This part guides the field of the electromagnet that carries a pump's 12 kg rotor. It hangs under an aluminium column and pulls up a steel disc on the shaft. Heights run up from its pole faces.

- Disc: Ø80 mm, 0.4 mm below when floating and 0.6 mm when landed. From there the magnet must pull at least 236 N, twice the weight.
- Coil: 320 turns at 1.7 A, on a bobbin Ø48.2 to Ø70.8 mm, 14 mm high. Two leads go out sideways at 0°.
- Shaft: Ø32 mm, through the middle.
- Column: end face at 20 mm, bore Ø110, outside Ø130, four M4 threads on Ø120 at 45°. It is fitted hot and runs at up to 80 °C.
- Spacer ring: bore Ø82, outside Ø101, top face at 3 mm. Four M4 screws on Ø92 at 45° come up through it and end in this part.
- 400 a year.

Pull decides the poles. Across two 0.6 mm gaps, 544 ampere-turns give 0.57 T. The inner pole, Ø34 to Ø48, has 902 mm², and the disc covers 1,067 mm² of the outer one. Together they pull 0.57² x 1,969e-6 / (2 x 4πe-7) = 255 N.

The field runs up one pole, across and down the other. Stacked sheets would put a joint in its way at every layer, so I turn the yoke from solid mild steel and nickel-plate it. Above the 15 mm deep coil groove 8 mm of steel remains. At radius 24 that is 1,206 mm², more than the inner pole, so the field isn't choked.

The Ø34 bore clears the shaft by 1 mm. A ground Ø81.98 spigot centres the spacer. Another, Ø110.04, sits 0.04 mm tight in the cold column. Warm aluminium lets go of it, so four screws through an 8 mm flange hold the yoke.

A Ø5 hole in the side brings out the leads.

CAD program (CadQuery, mm):

```python
"""Upper yoke."""

import cadquery as cq

COLUMN_R = 65
YOKE_CIRCLE = 120
STACK_CIRCLE = 92
CORE_R = 55
SHAFT_R = 17
YOKE_R = 50.5
UPPER_YOKE_H = 20
YOKE_FLANGE = 8
POT = (24, 35.5, 15)
STEP_R = 41
STEP_H = 3
STEP_PLAY = 0.01
SHRINK = 0.02

flange, top = UPPER_YOKE_H - YOKE_FLANGE, UPPER_YOKE_H

body = (
    cq.Workplane("XZ")
    .polyline([
        (SHAFT_R, 0),
        (STEP_R - STEP_PLAY, 0),
        (STEP_R - STEP_PLAY, STEP_H),
        (YOKE_R, STEP_H),
        (YOKE_R, flange),
        (COLUMN_R, flange),
        (COLUMN_R, top),
        (CORE_R + SHRINK, top),
        (CORE_R + SHRINK, top + STEP_H),
        (SHAFT_R, top + STEP_H),
    ])
    .close()
    .revolve(360, (0, 0, 0), (0, 1, 0))
)

pot = cq.Workplane("XY").circle(POT[1]).circle(POT[0]).extrude(POT[2])

yoke_holes = (
    cq.Workplane("XY", origin=(0, 0, flange))
    .polarArray(YOKE_CIRCLE / 2, 45, 360, 4)
    .circle(4.5 / 2)
    .extrude(YOKE_FLANGE)
)

stack_holes = (
    cq.Workplane("XY", origin=(0, 0, STEP_H))
    .polarArray(STACK_CIRCLE / 2, 45, 360, 4)
    .circle(4 / 2)
    .extrude(12)
)

# Radial hole from the side of the yoke into the pot
side_hole = (
    cq.Workplane("YZ", origin=(YOKE_R + 1, 0, POT[2] / 2))
    .circle(5 / 2)
    .extrude(-18)
)

result = body.cut(pot).cut(yoke_holes).cut(stack_holes).cut(side_hole)
```
